- One layer of the field core in an alternator's exciter. Fifteen equal layers side by side make a core 30 mm long.
- Outside: the core is held in a cast bracket's bore, 220 mm in diameter.
- Inside: an armature of 140 mm diameter turns at 1,500 rpm on the same axis. The air gap is 0.6 mm.
- It must give eight poles. Each carries a coil from 76 to 94 mm from the axis, 10 mm thick at each side. A needle winds it from the bore, and it must not slip inward.
- The coils take up to 2.2 A of direct current.
- After standing idle, the core's own leftover magnetism must start the voltage, with no battery.
- 22,500 layers a year.

Starting without a battery decides the material. Electrical steel loses nearly all its magnetism when the current stops; C45 carbon steel keeps enough to begin with. The field is direct current, so sheets can be 2 mm thick.

At 22,500 a year a compound die pays. It cuts rim and bore in one stroke, which keeps them concentric for the 0.6 mm gap. The bore is 141.2 mm. The rim is 220.08 mm, a light press fit in the bracket.

Each pole is 24 mm wide. Its flux splits to both sides at the back, so the outer ring needs only half of that, 12 mm.

At the bore the poles widen into shoes about 39 mm across. They spread the flux over some 70% of the pitch, and they keep the coils from slipping inward. Gaps of 16 mm between shoes let the winding needle in.

Corners are rounded by 1 mm, half the sheet's thickness, to spare the die.

The part in build123d (millimetres):

```python
"""Exciter stator."""

from build123d import *

CUT = Mode.SUBTRACT
PRESS = 0.04
EXCITER_X = (-425, -395)
EXCITER_D = 220
ARMATURE_D = 140
EXCITER_GAP = 0.6
EXCITER_POLES = 8
EXCITER_SHEET = 2


def across(x):
    """The sketch plane (y, z) at x; it extrudes toward +x."""
    return Plane.YZ.offset(x)


def ring_sketch(plane, d, bore):
    with BuildSketch(plane, mode=Mode.PRIVATE) as ring:
        Circle(d / 2)
        Circle(bore / 2, mode=CUT)
    return ring.sketch


bore = ARMATURE_D / 2 + EXCITER_GAP
with BuildPart() as core:
    with BuildSketch(across(EXCITER_X[0])) as sheet:
        Circle(bore + 5)
        with PolarLocations(bore, EXCITER_POLES, 180 / EXCITER_POLES):
            Rectangle(20, 16, mode=CUT)
        add(ring_sketch(Plane.XY, EXCITER_D + 2 * PRESS, EXCITER_D - 24))
        with PolarLocations(86, EXCITER_POLES):
            Rectangle(30, 24)
        Circle(bore, mode=CUT)
        fillet([corner for corner in sheet.vertices() if abs(corner.Y) > 1], EXCITER_SHEET / 2)
    extrude(amount=EXCITER_SHEET)

result = core.part
```
